The steering yoke under a mobile crane's tiller has two side plates; please design them. Take the steering axis as x = 0, forward toward the tiller, and heights from the floor with the crane jacked up.

- Wheel axle: 20 mm pin at x = 0, height 96. Two 160 mm wheels run between the plates, which stand 122 mm apart.
- Tiller pin: 20 mm, at x = 290, height 205.
- The yoke's top plate is 15 mm thick, with its upper face at 240, and runs from x = -70 to 257.
- A latch plate, x = 205 to 345, has its underside at 60. An 8 mm nose plate closes the front from x = 345.
- The crane's base plate lies between heights 45 and 70, with its edge 170 mm from the steering axis. Steering should be stopped there, somewhere past 95 degrees each way.

Each plate carries up to 5.5 kN from the axle while the crane rolls. We make 200 a year.

Everything here lies in one plane, so the cheek is a laser-cut plate of 8 mm S235, dressed and painted. At the axle hole the load presses with 5,500 / (20 x 8) = 34 MPa, which is low for mild steel.

The outline runs from height 60 to 240 and forward to x = 353, so that top plate, latch plate and nose all weld to it. At the back the lower edge starts at x = -35 and the upper at -70, with a 20 mm radius below.

Both holes are 20.4 mm, which lets pins slide through two welded cheeks without reaming. About 25 mm of plate remains between each hole and the nearest edge.

The front end is also the steering stop. Its lowest 10 mm overlap the base plate's height, and the corner meets that plate's edge at 107 degrees to either side.

The part in CadQuery (millimetres):

```python
"""Yoke cheek, drawn lying flat: x runs forward from the steering axis, y up from the floor."""

import cadquery as cq

LOOSE = 0.4
EDGE_BREAK = 0.4  # on the open edges of plates and tubes too large to tumble
STEER_WHEEL = (160, 20, 47)
STEER_LIFT = 16  # on its wheels the crane leans 0.5 degrees toward the tiller, so that the tilt switch bars lifting until it is jacked level
YOKE_X = (-70, 353)
YOKE_Z = (60, 240)
YOKE_T = 8
STEER_AXLE_Z = STEER_LIFT + STEER_WHEEL[0] / 2
TILLER_PIVOT = (290, 205)


(back, front), (low, high) = YOKE_X, YOKE_Z
cheek = (
    cq.Workplane("XY")
    .polyline([(back / 2, low), (front, low), (front, high), (back, high)])
    .close()
    .extrude(YOKE_T)
    .edges(cq.selectors.NearestToPointSelector((back / 2, low, YOKE_T / 2)))
    .fillet(20)
)

# On both faces of the plate: its outline, but not the pin holes. The edges are dressed with a flap disc before painting.
cheek = cheek.faces("|Z").edges().chamfer(EDGE_BREAK)

cheek = (
    cheek.faces(">Z")
    .workplane(origin=(0, 0, 0))
    .pushPoints([(0, STEER_AXLE_Z), TILLER_PIVOT])
    .hole(STEER_WHEEL[1] + LOOSE)
)

result = cheek
```
